On a drone's camera mount, thin leads run along the outside of a swinging metal link and need a cover that can come off for repair. From the crossing of the roll axis (x, forward) and the pitch axis (y, left), in mm, the link's outer face lies at y 38.2 from x 10.5 back to -11.9, then slants in to x -32, y 17.9, where the link ends; seen from the left it is a 21 mm disc round the pitch axis that narrows to 13 high at x -32. A 1.2 mm bundle and two 0.8 mm leads come through a slot at y 18.5 to 26.5 and go in at the pitch axis, past three screw heads 1.3 high on a 14 mm circle. Nothing may reach beyond 44 mm from the roll axis, where fixed arms stand; 2,000 a year.

The leads and the screw heads set the depth, the fixed arms its limit. The cover stands 3.6 mm off the link, of which 2.5 mm is free inside: just enough for the 1.2 mm bundle over a 1.3 mm head. Its outer corner then swings at √(41.8² + 10.5²) = 43.1 mm from the roll axis, 0.9 mm inside the limit.

It follows the link's own outline, both the flat disc and the slanted part, so one piece covers the leads from the slot to the pitch axis. The wall is 1.1 mm, in PC-ABS, and weighs little on a moving axis.

There is no room for screw bosses beside the leads. The rim is flat on the link all round and sits on adhesive film, which holds so light a part and peels off when a lead has to be changed. The sides have 0.7° of draft, so it leaves a plain two-part mould.

The part in build123d (millimetres):

```python
"""Link cover."""

import math
from build123d import *

DRAFT = 1  # degrees
GIMBAL = Vector(142, 0, 69)
CRADLE_X = 97
ROLL_MOTOR = (25, 13, 16, 2, 4, (90, 60))
PITCH_MOTOR = (20, 8, 14, 1.6, 4, (0, -30))
ROLL_X, LINK_T, LINK_BEND, PITCH_Y, LINK_COVER = CRADLE_X + ROLL_MOTOR[1] - GIMBAL.X, 2.2, 17, 36, 3.6  # from the gimbal's centre
X = Vector(1, 0, 0)
Y = Vector(0, 1, 0)
CUT, KEEP = Mode.SUBTRACT, Mode.INTERSECT
SIDE = Plane((0, 0, 0), x_dir=X, z_dir=-Y)  # sketches in x and z


def slope(depth, degrees=DRAFT):
    return depth * math.tan(math.radians(degrees))


def anticlockwise(corners):
    area = sum(a[0] * b[1] - a[1] * b[0] for a, b in zip(corners, [*corners[1:], corners[0]]))
    return [c[:2] for c in (corners if area > 0 else reversed(corners))]


def outline(corners, radius=0, on=Plane.XY):
    """A polygon with round corners; a corner's third figure is its own radius."""
    with BuildSketch() as sketch:
        Polygon(*anticlockwise(corners), align=None)
        for c in corners:
            if r := c[2] if len(c) > 2 else radius:
                fillet(sketch.vertices().sort_by_distance((*c[:2], 0))[0], r)
    return on * sketch.sketch


def belted(circles, on=Plane.XY):
    """The outline of a belt round circles (x, y, radius), taken anticlockwise."""
    runs = []
    for (x, y, r), (u, v, s) in zip(circles, [*circles[1:], circles[0]]):
        out = math.atan2(v - y, u - x) - math.acos((r - s) / math.hypot(u - x, v - y))
        runs.append([(x + r * math.cos(out), y + r * math.sin(out)), (u + s * math.cos(out), v + s * math.sin(out))])
    with BuildSketch() as sketch:
        with BuildLine():
            for (a, b), (c, _) in zip(runs, [*runs[1:], runs[0]]):
                Line(a, b)
                TangentArc(b, c, tangent=Vector(b) - Vector(a))
        make_face()
    return on * sketch.sketch


LINK_R = PITCH_MOTOR[0] / 2 + 0.5
LINK_HALF = 6.5  # half height at the bend
LINK_KNEE = -LINK_R - 0.5  # x where the slanted part meets the pitch motor's plate


def link_line(out=0):
    """The roll link's inner face in plan, or a line so far outside it."""
    return [(ROLL_X + LINK_T - 1.4 * out, LINK_BEND), (LINK_KNEE - 0.4 * out, PITCH_Y + out), (LINK_R + 2, PITCH_Y + out)]


def link_side(y, inset=0):
    """Its outline from the left."""
    return belted([(0, 0, LINK_R - inset), (ROLL_X - 4, 0, LINK_HALF - 0.6 - inset)], SIDE.offset(-y))


def link_band(inner, outer, inset=0, draft=0):
    with BuildPart() as band:
        extrude(outline([*link_line(inner), *reversed(link_line(outer))]), amount=LINK_R + 1, both=True)
        extrude(link_side(LINK_BEND, inset - slope(PITCH_Y + LINK_T - LINK_BEND, draft)), amount=-(PITCH_Y + 10 - LINK_BEND), taper=draft, mode=KEEP)
    return band.part


def body(inset):
    rear, far = ROLL_X + 0.2 + inset, PITCH_Y + 10
    with BuildPart() as solid:
        add(link_band(LINK_T - inset, LINK_T + LINK_COVER - inset, inset, 0.7))
        extrude(outline([(rear, LINK_BEND), (far, LINK_BEND), (far, far), (rear + slope(far - LINK_BEND), far)]), amount=far, both=True, mode=KEEP)
    return solid.part

with BuildPart() as part:
    add(body(0))
    add(body(1.1), mode=CUT)

result = part.part
```
